First gear of a toy's drive, on the motor itself. Take the motor's front face as zero.

The steel shaft is 2 mm across and ends at 8 mm; its end is knurled to 2.15 mm. The gearbox wall fills the first 1.5 mm, and the motor's boss reaches 1.6 mm. The gear it drives lies between 3.5 and 6.5 mm, on an axis 13 mm away. That gear is acetal with 42 teeth, module 0.5, a 20° pressure angle and a profile shift of −0.35. The reduction must be 4.2.

The motor turns at up to 4,500 rpm and stalls at 1.2 mN m. When a child shoves the toy, up to 1.75 mN m can come back through the teeth before a slip clutch further down the drive lets go, at far higher speed. The teeth are greased at assembly and never again. We need 200,000 a year, fitted on a hand press.

A reduction of 4.2 against 42 teeth gives 10 teeth. So few would be badly undercut, so the pinion takes a shift of +0.35. That also matches the driven gear's −0.35, and the centres stay at 13 mm. The tooth is thinned by 0.05 mm for play.

It is moulded in acetal, which runs well with a little grease. At 1.75 mN m the tooth force is 1.75 / 2.5 = 0.7 N, a light load on a 3 mm face.

The grip on the shaft matters more. The bore is 1.95 mm, 0.2 mm under the knurl, and about 1.1 mm of material remains under the tooth roots. A length of 4.8 mm gives the knurl more hold than the mating face needs. Pressed flush with the shaft's end by a flat anvil, the pinion spans 3.2 to 8 mm. It covers the driven gear and clears the motor's boss.

CAD program (CadQuery, mm):

```python
"""Motor pinion. A flat anvil presses it on until it meets the shaft's end.
z = 0 is its end toward the motor, 3.2 mm from the motor's front face."""

import math
import cadquery as cq

LEAD_IN = 0.3
PRESS = 0.05
MODULE, PRESSURE_ANGLE, SHIFT, TOOTH_PLAY = 0.5, 20, 0.35, 0.05
MOTOR_TEETH = 10
PINION_WIDE = 4.8
MOTOR_SHAFT_D = 2


def turned(*corners):
    """A solid of revolution about z, from the corners (radius, z) of its section."""
    return cq.Workplane("XZ").polyline(corners).close().revolve(360, (0, 0), (0, 1))


def teeth(count, shift):
    """An involute outline; a pinion has a gap on x."""
    angle, pitch = math.radians(PRESSURE_ANGLE), MODULE * count / 2
    base, root, tip = pitch * math.cos(angle), pitch - MODULE * (1.25 - shift), pitch + MODULE * (1 + shift)
    involute = lambda a: math.tan(a) - a
    thick = MODULE * (math.pi / 2 + 2 * shift * math.tan(angle)) - TOOTH_PLAY
    half = lambda r: thick / 2 / pitch + involute(angle) - involute(math.acos(min(base / r, 1)))
    polar = lambda r, a: (r * math.cos(a), r * math.sin(a))
    step = 2 * math.pi / count

    outline = cq.Workplane("XY").moveTo(*polar(root, step / 2 - half(root)))
    for i in range(count):
        middle = (i + 0.5) * step
        spot = lambda r, side: polar(r, middle + side * half(r))
        outline = (
            outline.lineTo(*spot(base, -1))
            .threePointArc(spot((base + tip) / 2, -1), spot(tip, -1))
            .lineTo(*spot(tip, 1))
            .threePointArc(spot((base + tip) / 2, 1), spot(base, 1))
            .lineTo(*spot(root, 1))
            .threePointArc(polar(root, middle + step / 2), polar(root, middle + step - half(root)))
        )
    return outline.close()


def gear_bore(high, d):
    return turned((0, 0), (d / 2 + LEAD_IN, 0), (d / 2, LEAD_IN), (d / 2, high), (0, high))


gear = teeth(MOTOR_TEETH, SHIFT).extrude(PINION_WIDE)

result = gear.cut(gear_bore(PINION_WIDE, MOTOR_SHAFT_D - PRESS))
```
